Small posts for the swinging sheave of a kite's winch, twelve a year. The same piece does two jobs.

As a rope guard it:
- fills the gap of 38 mm between two 8 mm cheek plates, which have 11 mm holes;
- has its centre 222 mm from the sheave's axle. The sheave's rim has a radius of 212 mm, and an 11 mm rope must not get out between them.

As an end stop it:
- stands on a steel plate with an M10 thread;
- is struck on its side by a finger, 29 mm above its foot. The finger's push hasn't been measured yet.

Both places are outdoors and wet, and the posts must be replaceable with hand tools.

One plain sleeve serves both jobs, held by an M10 screw through its bore. It is 38 mm long, turned with square ends. The outside is 16 mm, which leaves 222 − 212 − 8 = 2 mm to the sheave's rim, far less than the rope's 11. The bore is 10.4 mm. A sharp edge there would foul the fillet under the screw's head, which may be 11.2 mm across, so one end of the bore has a chamfer of 0.5 mm; as a stop, the post stands with that end up. It is stainless 304, because the finger and the rope would soon rub paint off.

The wall of 2.8 mm gives 116 mm² under the screw's clamp. At 15 kN that is 129 MPa. At the chamfered end the bore opens to 11.4 mm, which leaves 99 mm² and makes it 152 MPa. The screw's full torque would reach this steel's yield, so the tightening must be limited.

As a stop, the clamped foot starts to lift once the load's centre moves 2.85 mm off the axis, at about 15 kN × 2.85 / 29 = 1.47 kN of side push. Whether the finger stays below that is to be tested.

CAD program (build123d, mm):

```python
"""Keeper."""

from build123d import *

FLAG_GAP = 38
KEEPER_TUBE = (16, 2.8)
HEAD_CHAMFER = 0.5  # clears the fillet under the screw's head
CUT = Mode.SUBTRACT
Z = Vector(0, 0, 1)


def rod(d, length, *starts, along=Z, mode=Mode.ADD):
    """Cylinders from the given points; (x, y) lies on z = 0."""
    add([Solid.make_cylinder(d / 2, length, Plane(Vector(s), z_dir=along)) for s in starts or [(0, 0, 0)]], mode=mode)


def drill(d, depth, *starts, along=Z):
    rod(d, depth, *starts, along=along, mode=CUT)


def pipe(d, wall, length):
    rod(d, length)
    drill(d - 2 * wall, length)


with BuildPart() as part:
    pipe(*KEEPER_TUBE, FLAG_GAP)
    chamfer(part.edges().group_by(Axis.Z)[-1].sort_by(SortBy.LENGTH)[0], HEAD_CHAMFER)  # the bore's upper edge

result = part.part
```
